- Two of these hang from a chassis beam and hold one pivot of a sprung frame that carries the floor drive wheels; the robot has two such pivots.
- Datum: the pivot's axis, which is level and runs across the robot.
- The pivot is a screw with a 12 mm shoulder.
- The beam's lower edge lies 51 mm above the axis. Its flank is 60 mm high and flat between edges rounded to 6 mm. At one pivot a pad covers the flank, 84 mm wide and 46 mm high from the same lower edge.
- Load on each ear: 470 N fore and aft when the wheels pull hardest, and up to 150 N sideways on a sloping floor.
- The floor is 85 mm below the axis; keep 50 mm clear of it.
- The two ears of a pivot must line up after they are joined to the beam.
- Yearly need: 240.

The ear is a short flat arm, so I cut it by laser from 5 mm S235, which welds to the beam without preparation. It laps the flank by 40 mm, of which 34 mm lie on the flat of the bare beam. On the 46 mm pad this leaves a 6 mm ledge above it for the weld, and its 70 mm top leaves 7 mm at each side.

Sideways load sets the thickness. On the bare beam the flat begins 57 mm above the axis, where the ear is 61 mm wide, and 150 N x 57 mm over 253 mm³ gives 34 MPa. Fore and aft the same section sees only about 9 MPa. The outline widens from 45 mm at the pivot to 70 mm at the top, as the bending moment grows.

The lower end stops 20 mm under the axis, 65 mm above the floor, and its corners are rounded to 15 mm. The hole is reamed to 12 mm in line with its partner after welding, because weld heat would spoil holes finished beforehand. A hole cut at 12 mm would leave nothing to true up, so the laser cuts it at 11 mm, which leaves 0.5 mm all round. A guided core drill opens both ears to 11.8 mm in one pass, and the reamer finishes them.

CAD program (build123d, mm):

```python
"""Pivot ear. Flat, about the pivot."""

from build123d import *

SILL_Z = 136
HUB_D = 170
SWING_Z = HUB_D / 2
PIVOT_EAR_T = 5
Z = Vector(0, 0, 1)
STANDING = (Align.CENTER, Align.CENTER, Align.MIN)
CUT, BOTH = Mode.SUBTRACT, (-1, 1)


def at(point, z=Z, x=None):
    return Plane(point, x_dir=x, z_dir=z).location


def rod(d, length, way, points, mode=Mode.ADD):
    with Locations(*[at(p, way) for p in points]):
        Cylinder(d / 2, length, align=STANDING, mode=mode)


def drill(d, depth, way, points):
    rod(d, depth, way, points, CUT)


def outline(points, plane=Plane.XZ, radii=()):
    """A closed sketch through the points; radii: (point, radius) for the corners that are rounded."""
    turn = sum(a[0] * b[1] - b[0] * a[1] for a, b in zip(points, [*points[1:], points[0]]))
    with BuildSketch(plane) as sketch:
        Polygon(*(points if turn > 0 else points[::-1]), align=None)
        for corner, radius in radii:
            fillet(sketch.vertices().sort_by_distance(tuple(corner))[0], radius)
    return sketch.sketch


top = SILL_Z + 40 - SWING_Z
with BuildPart() as part:
    extrude(outline([(-20, -20), (20, -20), (35, top), (-35, top)], Plane.XY, [((s * 20, -20), 15) for s in BOTH]), PIVOT_EAR_T)
    drill(11, PIVOT_EAR_T, Z, [(0, 0, 0)])  # reamed to 12 in line with its partner after welding

result = part.part
```
